- Separates the two inner layers of a transformer's high-voltage coil, which are wound directly on each other.
- Datum: the coil's axis and lower end. The set is 850 mm high; conductors stop 25 mm short of each end.
- The first layer ends at radius 224 mm. The second is wound tightly over this part.
- Each layer has 58 turns at 14.7 V a turn. The strip climbs the first layer and descends the second, so the layers differ by 116 × 14.7 = 1710 V at the foot and by almost nothing at the top.
- At the rear, the top turn passes from the first layer to the second. The crossing takes 60 mm of the girth and the top 13.5 mm of the conductors' height.
- Aim for less than 1 kV per mm of insulation.
- The hottest turn can near 210 °C in an overload.
- 300 a year, one per coil.

The foot of the coil sets the thickness, since the layers stand 1710 V apart there. Eight wraps of 0.25 mm aramid paper make 2 mm, so the paper sees 1710 / 2 = 0.86 kV/mm, under the limit. Aramid also suits the heat. Many thin wraps bend easily round the first layer, and a flaw in one is covered by the others. The paper is impregnated with the coil.

It covers the full 850 mm, 25 mm past the conductors at each end. At the foot, a discharge along the surface would have to go 25 mm down, round the 2 mm edge and 25 mm up again.

The strip still has to get from one layer to the other. A notch in the upper edge at the rear, 60 mm wide and 25 + 13.5 = 38.5 mm deep, lets it through. The gap does no harm there, because the two layers meet at the same turn and have almost the same voltage.

The part in CadQuery (millimetres):

```python
"""Layer insulation. Eight wraps of 0.25 aramid paper between the inner HV layers. At the foot these stand 1710 V apart: 0.7 kV a mm, with the cover of the strips."""

import cadquery as cq

TURN_PITCH = 13.5
COIL_H = 850
END_MARGIN = 25
DUCT = 16
TUBE_R = 125
BARRIER_WALL = 3
LV_BUILD, HV_LAYER_BUILD = 8, 8
LAYER_PAPER_T, CROSSOVER_W = 2, 60  # between the inner HV layers
LV_BORES = [TUBE_R + k * (LV_BUILD + DUCT) for k in range(3)]
LV_R = LV_BORES[-1] + LV_BUILD
BARRIER_R = LV_R + DUCT + BARRIER_WALL
HV_BORE = BARRIER_R + DUCT


def tube(radius, wall, length):
    return cq.Workplane("XY").circle(radius).circle(radius - wall).extrude(length)


def layer_crossover(height):
    """Where the top turn passes from the first layer to the second, at the rear."""
    return (
        cq.Workplane("XY")
        .center(0, HV_BORE + HV_LAYER_BUILD)
        .rect(CROSSOVER_W, HV_LAYER_BUILD)
        .extrude(-height)
    )


wraps, notch = tube(HV_BORE + HV_LAYER_BUILD + LAYER_PAPER_T, LAYER_PAPER_T, COIL_H), layer_crossover(END_MARGIN + TURN_PITCH)

result = wraps.cut(notch.translate((0, 0, COIL_H)))
```
